- Three of these guide a lock bar that slides 18 mm up and down beside a steel upright, in a hospital cart.
- Datum: the upright's inner face, which has an M4 thread for each.
- Bar: zinc-plated steel, 3 mm thick, its near face 9 mm from the datum. It has upright slots 7.6 mm wide.
- A washer, 12 mm across, and an M4 screw with a locking patch on its thread close the far end. Tightening the screw must not pinch the bar.
- A tug on a locked drawer presses the bar toward the upright.
- It runs dry and is never serviced.
- 6,000 a year.

Dry sliding on zinc-plated steel suits acetal, and a small round piece with a step is a simple injection moulding, drawn along its axis.

The foot, 12 mm across and 8.7 mm high, stands on the upright. It is wider than the 7.6 mm slot, so the bar rests on its shoulder when a drawer is tugged. The neck, drawn 7 mm across at the datum, has tapered to 6.8 mm where it runs in the slot, with about 0.8 mm of play.

The whole piece is 12.3 mm long. The neck thus stands 3.6 mm above the shoulder for a bar of 3 mm: the screw clamps washer, bushing and upright together, and the bar keeps 0.3 mm on each side. That holds only at a low torque. The neck's end has 21 mm² of acetal, which yields at about 65 MPa. The 3 Nm usual for an M4 steel screw would press on it with some 3.75 kN, or 180 MPa, and crush it until the washer pinches the bar. So the screw is tightened to 0.5 Nm above the drag of its locking patch: about 630 N, or 30 MPa, which shortens the neck by some 0.04 mm. The patch keeps the screw from turning when the acetal creeps and the clamp slackens. A 4.2 mm bore takes the M4 screw. Foot and neck have slight draft.

The part in FreeCAD (millimetres):

```python
"""Guide bushing. Guide bushing: its foot carries the bar, its neck runs in the slot"""

import math

import FreeCAD as App
import Part
from FreeCAD import Vector

DRAFT = 1
RIB_DRAFT = 0.5
BAR_T = 3
BAR_GAP = 9
BAR_PLAY = 0.6
BUSH_D = 7
BUSH_FOOT_D = 12
BUSH_L = BAR_GAP + BAR_T + BAR_PLAY / 2


def drafted_cylinder(radius, height, draft):
    """Round boss on the XY plane, narrowing upwards by the draft angle."""
    return Part.makeCone(radius, radius - height * math.tan(math.radians(draft)), height)


foot = drafted_cylinder(BUSH_FOOT_D / 2, BAR_GAP - BAR_PLAY / 2, DRAFT)
neck = drafted_cylinder(BUSH_D / 2, BUSH_L, RIB_DRAFT)
bore = drafted_cylinder(2.1, BUSH_L, -RIB_DRAFT)

result = foot.fuse(neck).cut(bore).removeSplitter()
Part.show(result)
```
